The door of a vacuum oven turns on an upright steel pin. This block holds the pin's lower half in front of the cabinet. Datum: the pin's axis and the block's top face; left and right as seen from the front.

- Pin 9.95 mm, free to turn, its axis 31 mm ahead of the cabinet's front.
- A 16 mm thrust washer on the top face carries the door. A circlip on the pin sits 48.3 mm below that face.
- The front, 4.2 mm thick, has holes for two M8 screws from inside, 5 and 35 mm left of the axis and 20 mm down; they reach 15.8 mm into the block. A 4 mm spring pin locates it, 22 mm left and 33 mm down.
- The door's heel sweeps past, 9.5 mm from the axis at its closest. At 106° it must land flat on a face 8 mm ahead of the axis, 9 to 12 mm to the left.
- Door 3.8 kg, centred 153 mm from the axis, plus 100 N leaned on at 298 mm.
- 200 needed yearly.

Door weight and the leaning load put about 35 Nm into the pin's bore. Over 48 mm of height that is a peak pressure near 9 MPa, which plain S235 carries without a bush. The block is milled from bar, 54 x 39 x 48 mm, and the bore is reamed to 10 mm.

The corner nearest the door is rounded to 8 mm about the pin's own axis. That leaves 3 mm of steel round the bore and at least 1.5 mm to the passing heel. The front face lies 8 mm ahead of the axis, so the heel lands flat on it. The 48 mm height leaves 0.3 mm above the circlip, so the pin turns freely.

Two M8 holes are tapped 18 mm deep, stopping short of the bore. The 4 mm hole goes right through, so the spring pin can be driven out from the front. The block is painted black with its holes masked.

The part in build123d (millimetres):

```python
"""Hinge block.

x = 0 is the pin's axis, y = 0 the rear face against the cabinet and z = 0 mid-height, 24 mm below the top face.
x points right, y to the rear and z up.
"""

from build123d import *

M8 = (8, 1.25)
RUN_OUT = 2.5
BREAK_T = 3
FLANGE_T = 18
FACE_Y = -BREAK_T - FLANGE_T
DOOR_T = 20
HINGE_Y = FACE_Y - DOOR_T / 2
BLOCK_W = 54
BLOCK_H = 48
BLOCK_NOSE = 8
BLOCK_DOWEL, DOWEL_D = (-22, -9), 4
BLOCK_BOLTS, BLOCK_TAP = [(-35, 4), (-5, 4)], 18
PIN_HOLE = 10


def rod(d, z0, z1, mode=Mode.ADD):
    with Locations((0, 0, (z0 + z1) / 2)):
        Cylinder(d / 2, abs(z1 - z0), mode=mode)


def bore(d, z0, z1):
    rod(d, z0, z1, Mode.SUBTRACT)


def tap_drill(thread):
    return round(thread[0] - thread[1], 1)


def tapped(thread, mouth, depth, run_out=RUN_OUT):
    """A blind tapped hole from z = mouth, downward if depth is negative."""
    bore(thread[0], mouth, mouth + depth)
    bore(tap_drill(thread), mouth, mouth + depth + (run_out if depth > 0 else -run_out))


with BuildPart() as block:
    with BuildSketch() as plan:
        with Locations((BLOCK_NOSE, 0)):
            Rectangle(BLOCK_W, BLOCK_NOSE - HINGE_Y, align=Align.MAX)
        outer, nose = plan.vertices().group_by(Axis.Y)[0].sort_by(Axis.X)
        fillet(nose, BLOCK_NOSE)
        fillet(plan.vertices().sort_by_distance(outer)[0], 2)
        with Locations((0, HINGE_Y)):
            Circle(PIN_HOLE / 2, mode=Mode.SUBTRACT)
    extrude(amount=BLOCK_H / 2, both=True)
    with Locations(Plane.XZ):
        with Locations(BLOCK_BOLTS):
            tapped(M8, 0, BLOCK_TAP)
        with Locations(BLOCK_DOWEL):
            bore(DOWEL_D, 0, BLOCK_W)

result = block.part
```
